- Job: carries the loose support bed of a laser cutting table from one side wall to the other.
- Heights are from the workshop floor; positions are from the table's centreline.
- Side walls: inner faces 1,393.9 mm apart. The bearers' ends are welded to them; the second wall goes on after the bearers.
- Three loose combs cross it at 0 and ±540 mm. Each is 6.35 mm thick, with its lower edge at 540 mm, and is notched 15 mm upward where it crosses.
- Room: a duct's roof at 485 mm below, loose slats at 600 mm above.
- The two end bearers also carry lifting eyes, 84 mm wide, at ±392 mm; a stay from each eye to the end wall takes the sideways pull of slanting slings. The table weighs about 570 kg.
- Load: 3,000 N, at worst all on the middle comb, besides the bed's own weight: 107 kg of slats and 32 kg of combs, on three bearers.
- Heat and spatter from above. 180 a year.

A flat bar on edge is stiff in the one direction that matters and lets slag fall past. I laser-cut it from 9.53 mm S235 plate, 1,393.9 mm long and 100 mm high, and stand it from 490 to 590 mm.

Three slots open upward for the combs. Each is 6.95 mm wide, which gives 0.6 mm of play for dirty parts, and its floor lies 65 mm up the bar. With the combs' own notches this makes a halved joint, so the combs can't slide either way, yet lift straight out.

The middle slot is the weak place. With 3,000 N there the moment is 3,000 x 1,394 / 4 = 1.05 x 10⁶ N mm. The middle bearer also carries five eighths of the bed's weight, 850 N: about half by the middle comb, and a quarter by each outer one, 157 mm from the wall. That adds 425 x 1,394 / 4 + 213 x 157 = 0.18 x 10⁶ N mm, and the bar's own 100 N adds 0.02 x 10⁶, which makes 1.25 x 10⁶ N mm in all. The remaining 9.53 x 65 mm section has a modulus of 6,710 mm³, so the stress is 186 MPa against 235 MPa at yield. Lifting the table loads an end bearer less.

The model, in build123d:

```python
"""Bearer. x runs across the table from its centreline; y points up from the bar's lower edge, which lies 490 mm over the floor; z is the thickness."""

from build123d import *

def row(count, pitch):
    """Evenly spaced places about 0."""
    return [(k - (count - 1) / 2) * pitch for k in range(count)]


TABLE_W = 1400
SHEET = 3.04
INNER_W = TABLE_W - 2 * SHEET
BEARER_T = 9.53
BEARER_Z = 490
BEARER_H = 100
COMB_T = 6.35
COMB_Z = 540
COMB_Y = row(3, 540)
COMB_NOTCH = 15  # the combs are halved over the bearers, which locates the bed and props the bearers apart
SLOT_PLAY = 0.6
length = INNER_W
height = BEARER_H
t = BEARER_T
slots = COMB_Y
width = COMB_T
floor = COMB_Z + COMB_NOTCH - BEARER_Z
notches = ()

with BuildPart() as bar:
    with BuildSketch():
        Rectangle(length, height, align=(Align.CENTER, Align.MIN))
        with Locations(*[(x, floor) for x in slots]):
            Rectangle(width + SLOT_PLAY, height, align=(Align.CENTER, Align.MIN), mode=Mode.SUBTRACT)
        for x in notches:
            with Locations((x, 0)):
                Rectangle(BEARER_T + SLOT_PLAY, 2 * COMB_NOTCH, mode=Mode.SUBTRACT)
    extrude(amount=t)

result = bar.part
```
